A gas cylinder stands at the back of a steel welding cart and needs something to lean on and be strapped to. The same piece carries the push handle.

Datum: the cylinder's axis at the deck's surface; x forward, y left, z up.
- Cylinder: 194 mm across, 1,175 mm tall, 38.4 kg, standing on the deck.
- Two 40 mm wide straps, at z = 140 and z = 540.
- Handle: a 25 mm steel tube, upright at x = 76, y = -184.5, to be held from z = 500 to 610.
- A 25 mm mains lead passes at y = 74, z = 450. The welding source begins at x = 227.

When the cart hits a sill, assume the cylinder pushes forward with its own weight, 380 N at z = 590. Workshop use, 120 carts a year.

An upright sheet can back the cylinder, take the straps and reach the handle in one piece. It is 3 mm S355, laser-cut, bent twice, welded to the deck and coated.

The web touches the cylinder at x = 97 and rises about 770 mm. It runs from y = -166, near the handle, to y = 34, short of the mains lead. A flat sheet would fold under the bump, so both edges are flanged, with 38 mm straight legs. The right flange turns back and meets the handle tube. The left one turns forward, because backward it would cut into the cylinder.

At the deck the bump gives 380 x 0.59 = 224 N m. This Z section has an effective modulus of about 2,850 mm³, so the stress is 80 MPa.

The strap slots are 6 x 60 mm, at y = -20 and 20. There is a third pair at z = 702. The cylinder touches the web at y = 0, and all three pairs are even about it, so a tight strap pulls it home. Slots spread across the web, at y = -112 and 14, would have their middle at y = -49. A tight strap would then drag the cylinder up to 49 mm to the right, and if friction held it until a later bump, the strap would go slack by about 29 mm. The left slots are still 11 mm clear of the left bend.

CAD program (OpenSCAD, mm):

```openscad
// Bottle cradle. The brief's datum, the cylinder's axis at the deck's surface, lies at x = -1520, y = 0, z = 160 here.

$fn = 96;

DECK_Z = 160;
CRADLE_X = -1420;
CRADLE_Y = [-166, 34];
CRADLE_TOP = 926;

// the straps; their slots are even about the cylinder
CRADLE_T = 3;
STRAP_Z = [300, 700];
STRAP_SLOTS = [-20, 20];

SLOT = [6, 60];
SLOT_R = 2.5;
BEND_R = CRADLE_T;  // inside the bend
FLANGE = 38;        // straight length after the bend
FLANGE_TOP = 800;   // of the flange at the low y side
eps = 0.01;

function arc(r, from, to, n = 24) =
    [for (i = [0:n]) let (a = from + (to - from) * i / n) r * [cos(a), sin(a)]];

// Bent sheet about a hinge on the z axis: it comes up along y, turns 90 degrees and leaves along x.
module flange(height, length, t, r) {
    linear_extrude(height)
        polygon(concat(
            [[-r - t, -eps]],
            arc(r + t, 180, 90),
            [[length, r + t], [length, r]],
            arc(r, 90, 180),
            [[-r, -eps]]
        ));
}

module strap_slot() {
    offset(r = SLOT_R)
        square([SLOT[0] - 2 * SLOT_R, SLOT[1] - 2 * SLOT_R], center = true);
}

module web() {
    y0 = CRADLE_Y[0];
    y1 = CRADLE_Y[1];
    translate([CRADLE_X - CRADLE_T, 0, 0])
        rotate([90, 0, 90])
            linear_extrude(CRADLE_T)
                difference() {
                    polygon([
                        [y0, DECK_Z],
                        [y1, DECK_Z],
                        [y1, CRADLE_TOP],
                        [y1 - 70, CRADLE_TOP + 6],
                        [y0, CRADLE_TOP - 14]
                    ]);
                    for (y = STRAP_SLOTS, z = concat(STRAP_Z, [862]))
                        translate([y, z])
                            strap_slot();
                }
}

module cradle() {
    web();

    translate([CRADLE_X + BEND_R, CRADLE_Y[1], DECK_Z])
        flange(CRADLE_TOP - DECK_Z, FLANGE, CRADLE_T, BEND_R);

    translate([CRADLE_X - CRADLE_T - BEND_R, CRADLE_Y[0], DECK_Z])
        rotate([0, 0, 180])
            flange(FLANGE_TOP - DECK_Z, FLANGE, CRADLE_T, BEND_R);
}

cradle();
```
